- Encloses the front crossbar of a palletizing robot's floor frame and gives pallets a face to stand against.
- Datum: front face x = 0, floor z = 0, middle y = 0. The crossbar is 1505 mm long.
- Inside, a 100 mm square tube runs the full length, against the front wall and under the top. It is welded to the cover.
- The frame's stem, 820 mm wide, enters from the rear at the middle. Its deck is welded on flush at z = 130, with its front edge at x = 244.
- Pallets stop at x = 253 on both sides of the stem.
- Two feet are screwed to pads, which are welded to the front face at y = ±722, from z = 12 to 70. Each foot pushes up with 1.4 kN, up to 80 mm ahead of the face.
- It must clear the floor, take knocks from pallets and have no sharp long edges.
- One per machine, 150 machines a year.

One sheet of 3 mm S235 makes front, top and rear wall with two bends, so no seam shows along the bar. It is laser-cut, its long edges are brushed, and then it is bent at 3 mm inside radius.

The channel is 250 mm deep, which leaves pallets a 3 mm gap. Its walls end 6 mm above the floor. The square tube stands behind the front wall and stiffens it where the feet's pads are welded, but only from z = 27 up. The feet push up ahead of the face and so pull the pads' lower edges outward, with up to 1.4 x 80 / 58 = 1.9 kN each. The lowest 15 mm of the pads have only the sheet behind them, so the wall must be welded to the tube's lower edge behind each pad.

Over the middle 824 mm the rear wall is cut away, together with the last 6 mm of the top. The stem's beams can then run in under the cover, and the deck meets the top edge to edge at x = 244 for a flush butt weld. The cut-out has 2 mm of play on each side of the 820 mm stem: a welded frame easily comes out 1 or 2 mm wider, and would jam in a cut-out of just 820 mm.

The front wall has four 12 mm holes and the top two of 8 mm.

The part in CadQuery (millimetres):

```python
"""Crossbar cover."""

import cadquery as cq

DECK_Z = 130
FLOOR_GAP = 6
BAR_LENGTH = 1505
BAR_DEPTH = 250
BAR_SHEET = 3
BAR_HOLE_Y, BAR_HOLE_Z = (410, 510), 83
BAR_SMALL_HOLE = 8
BAR_TOP_HOLES = [(40, 45), (40, 120)]
STEM_WIDTH = 820
STEM_PLAY = 2  # on each side, as the welded stem may come out wider


def block(x0, x1, y0, y1, z0, z1):
    return cq.Workplane("XY", origin=(x0, y0, z0)).box(x1 - x0, y1 - y0, z1 - z0, centered=False)


outside = (
    block(0, BAR_DEPTH, -BAR_LENGTH / 2, BAR_LENGTH / 2, FLOOR_GAP, DECK_Z)
    .edges("|Y and >Z")
    .fillet(2 * BAR_SHEET)
)
inside = (
    block(BAR_SHEET, BAR_DEPTH - BAR_SHEET, -BAR_LENGTH / 2, BAR_LENGTH / 2, FLOOR_GAP, DECK_Z - BAR_SHEET)
    .edges("|Y and >Z")
    .fillet(BAR_SHEET)
)
stem = block(BAR_DEPTH - 2 * BAR_SHEET, BAR_DEPTH, -STEM_WIDTH / 2 - STEM_PLAY, STEM_WIDTH / 2 + STEM_PLAY, 0, DECK_Z)
side_holes = (
    cq.Workplane("YZ")
    .pushPoints([(side * y, BAR_HOLE_Z) for y in BAR_HOLE_Y for side in (-1, 1)])
    .circle(12 / 2)
    .extrude(BAR_SHEET)
)
top_holes = (
    cq.Workplane("XY", origin=(0, 0, DECK_Z))
    .pushPoints(BAR_TOP_HOLES)
    .circle(BAR_SMALL_HOLE / 2)
    .extrude(-BAR_SHEET)
)

cover = (
    outside.cut(inside)
    .cut(stem)  # the stem enters here
    .cut(side_holes)
    .cut(top_holes)
)

result = cover
```
